This is the middle body of a 400 W servo motor. It holds the stator, joins both end pieces and sheds the stator's heat. Lengths run from its rear face.

- Stator: 55.1 ±0.04 mm across, from 53.5 to 103.5, reaction torque 3.82 N m, housing near 95 °C
- End spigots: 54.97 mm with O-rings, 5.5 deep at the rear, 7.5 at the front; front shoulder at 119.8
- Brake and insulating film inside, up to 53.9 mm across, between 5.5 and 52.4
- M3 screws at (17, −27), repeated every 90°, at both ends; at the rear also at (−16, −26.5); 2 mm dowels at (−12, −27.6)
- Outside 60 mm square; M5 heads, 8.5 across and 5 high, on a 70 mm circle, seated 1 mm ahead of the front face and so 4 mm alongside this body, reached from behind
- On +x: plugs at 19.5 (4 × 5, along × across) and 40.5 (6.5 × 10), earth screw M3 at 27.5, cover screws M2.5 at 23.5 and 49, ±8.6 sideways
- Dust and oil outside; 50,000 a year

Everything outside runs straight from end to end, including the passage for the M5 heads, so this is an aluminium extrusion, sawn and then bored. Corners relieved by 10 × 10 mm, with a diagonal floor, leave 0.3 mm beside each head.

The extruded bore is 53 mm and is machined throughout, because film and brake lie too close for a raw surface. It is 55 mm for the rear spigot, 54 up to 53.5, then 55 again. The 0.5 mm step stops the stator. The stator is 0.1 mm oversize and is held by shrinking; the wall round it is 2.5 mm at the flats. The bore round it must keep to 55 JS6, ±0.0095 mm: the smallest stator is then 0.050 mm oversize when cold, and 95 °C takes 0.047 of that. Even with the stator no hotter than the housing, the 0.003 mm left holds about 6 N m at a friction of 0.1, against 3.82. Both mouths widen by 0.5 mm a side over 1 mm, to lead the O-rings in.

The dowel holes are 2.2 mm, since the spigots centre and the dowels only clock. The plug windows are 7 × 8 and 8.6 × 12 mm. The earth seat is milled 0.2 mm deep and left bare; the rest of the outside is painted. The cover's threads break into the bore, so those screws need sealing washers.

The part in FreeCAD (millimetres):

```python
"""Housing."""

import math
import FreeCAD as App
import Part
from FreeCAD import Vector

LEAD = 0.5  # lead-in chamfers
PITCH = {2: 0.4, 2.5: 0.45, 3: 0.5, 4: 0.7, 5: 0.8}
TAP_DRILL = {2: 1.6, 2.5: 2.05, 3: 2.5, 4: 3.3, 5: 4.2}
FRAME, LENGTH = 60, 166.8
FLANGE_T = 7.5
FLANGE_STEP = 1
LUG, CORNER_FLAT, EDGE_R, CORNER_R = 20, 3, 2, 1.5  # the relieved corners
CAP_H, BRACKET_T = 34.5, 4
HOUSING_Z = CAP_H + BRACKET_T
HOUSING_L = LENGTH - FLANGE_T - FLANGE_STEP - HOUSING_Z
BORE = 55
REAR_BORE = 54
TIE, CAP_TIE = (17, -27), (-16, -26.5)  # one of four screws each, turned like a pinwheel
TIE_THREAD_L = 9
DOWEL_AT, DOWEL_D, DOWEL_OUT = (-12, -27.6), 2, 3  # pressed into flange and bracket
DOWEL_HOLE = 2.2  # in housing and cap: the spigots centre them, and the dowels only clock them
BRACKET_H = 5.5
STACK_Z = 92
BRAKE_Z = HOUSING_Z + BRACKET_H
BRAKE_SOCKET_Z = 14
POWER_Z = 76
POWER_SCREWS = [(x, y) for x in (11.5, -14) for y in (-8.6, 8.6)]
WINDOWS = {"phase": (79, 8.6, 12), "brake": (BRAKE_Z + BRAKE_SOCKET_Z, 7, 8)}  # place along the motor, length, width
WINDOW_R, EARTH_Z, EARTH_TURN, EARTH_SPOT_D, EARTH_SPOT = 2.6, 66, 40, 7, 0.2
FLIP = App.Rotation(Vector(1, 0, 0), 180)


def pinwheel(x, y):
    return [(x, y), (-y, x), (-x, -y), (y, -x)]


def rounded(corners):
    """A polygon of (x, y, corner radius)."""
    points = [Vector(x, y, 0) for x, y, radius in corners]
    arcs = []
    for i, (x, y, radius) in enumerate(corners):
        p = points[i]
        a = (points[i - 1] - p).normalize()
        b = (points[(i + 1) % len(points)] - p).normalize()
        half = a.getAngle(b) / 2
        reach = radius / math.tan(half)
        middle = p + (a + b).normalize() * (radius / math.sin(half) - radius)
        arcs.append((p + a * reach, middle, p + b * reach))
    edges = []
    for i, (start, middle, end) in enumerate(arcs):
        edges.append(Part.LineSegment(arcs[i - 1][2], start).toShape())
        edges.append(Part.Arc(start, middle, end).toShape())
    return Part.Face(Part.Wire(edges))


def revolved(*corners):
    """(radius, z) corners, revolved about Z."""
    points = [Vector(x, 0, z) for x, z in corners]
    face = Part.Face(Part.makePolygon(points + points[:1]))
    return face.revolve(Vector(0, 0, 0), Vector(0, 0, 1), 360)


def tapped_hole(d, length):
    """A blind thread from z = 0 down, with its tap drill three pitches deeper."""
    core, drilled = TAP_DRILL[d] / 2, length + 3 * PITCH[d]
    return revolved((0, 0), (d / 2, 0), (d / 2, -length), (core, -length), (core, -drilled), (0, -drilled - core / math.tan(math.radians(59))))


def dowel_hole(depth, d=DOWEL_D):
    """From z = 0 down, with the drill's point below."""
    r, drilled = d / 2, depth + 0.6
    return revolved((0, 0), (r, 0), (r, -drilled), (0, -drilled - r / math.tan(math.radians(59))))


def body_corners():
    half = FRAME / 2
    corner = [(half, LUG, EDGE_R), (LUG + CORNER_FLAT, LUG, CORNER_R), (LUG, LUG + CORNER_FLAT, CORNER_R), (LUG, half, EDGE_R)]
    return [(*pinwheel(x, y)[k], radius) for k in range(4) for x, y, radius in corner]


def body_outline():
    return rounded(body_corners())


def housing_side():
    """The outlet's seat on the housing, in the housing's own frame."""
    turn = App.Rotation(Vector(0, 0, 1), Vector(0, -1, 0), Vector(1, 0, 0), "ZXY")
    return App.Placement(Vector(FRAME / 2, 0, POWER_Z - HOUSING_Z), turn)


r, inner, shoulder, seat = BORE / 2, REAR_BORE / 2, STACK_Z - HOUSING_Z, BRACKET_H + LEAD
housing = body_outline().extrude(Vector(0, 0, HOUSING_L))
housing = housing.cut(revolved((0, 0), (r + LEAD, 0), (r, 2 * LEAD), (r, seat), (inner, seat), (inner, shoulder), (r, shoulder), (r, HOUSING_L - 2 * LEAD), (r + LEAD, HOUSING_L), (0, HOUSING_L)))

thread = tapped_hole(3, TIE_THREAD_L)
dowel = dowel_hole(DOWEL_OUT + LEAD, DOWEL_HOLE)
holes = [thread.translated(Vector(x, y, HOUSING_L)) for x, y in pinwheel(*TIE)]
for x, y in pinwheel(*TIE) + pinwheel(*CAP_TIE):
    holes.append(thread.transformed(App.Placement(Vector(x, y, 0), FLIP).toMatrix()))
holes.append(dowel.translated(Vector(*DOWEL_AT, HOUSING_L)))
holes.append(dowel.transformed(App.Placement(Vector(*DOWEL_AT, 0), FLIP).toMatrix()))
housing = housing.cut(holes)

# under the outlet: windows for the two plugs, earth and cover threads
side = housing_side()
down = Vector(0, 0, -1)
openings = []
for z, length, width in WINDOWS.values():
    u, a, b = z - POWER_Z, length / 2, width / 2
    window = rounded([(u - a, -b, WINDOW_R), (u + a, -b, WINDOW_R), (u + a, b, WINDOW_R), (u - a, b, WINDOW_R)])
    openings.append(window.extrude(down * 8))
openings.append(Part.makeCylinder(3 / 2, 8, Vector(EARTH_Z - POWER_Z, 0, 0), down))
for x, y in POWER_SCREWS:
    openings.append(Part.makeCylinder(2.5 / 2, 8, Vector(x, y, 0), down))
housing = housing.cut([s.transformed(side.toMatrix()) for s in openings])

# the earth lug's seat is milled and left bare of paint
spot_r, spot_l = EARTH_SPOT_D / 2, 2 * EARTH_SPOT_D / 3
slot = Part.Wire([
    Part.LineSegment(Vector(0, -spot_r, 0), Vector(spot_l, -spot_r, 0)).toShape(),
    Part.Arc(Vector(spot_l, -spot_r, 0), Vector(spot_l + spot_r, 0, 0), Vector(spot_l, spot_r, 0)).toShape(),
    Part.LineSegment(Vector(spot_l, spot_r, 0), Vector(0, spot_r, 0)).toShape(),
    Part.Arc(Vector(0, spot_r, 0), Vector(-spot_r, 0, 0), Vector(0, -spot_r, 0)).toShape(),
])
spot = Part.Face(slot).extrude(down * EARTH_SPOT)
spot_place = App.Placement(Vector(EARTH_Z - POWER_Z, 0, 0), App.Rotation(Vector(0, 0, 1), -EARTH_TURN))
housing = housing.cut(spot.transformed((side * spot_place).toMatrix()))

result = housing
Part.show(result)
```
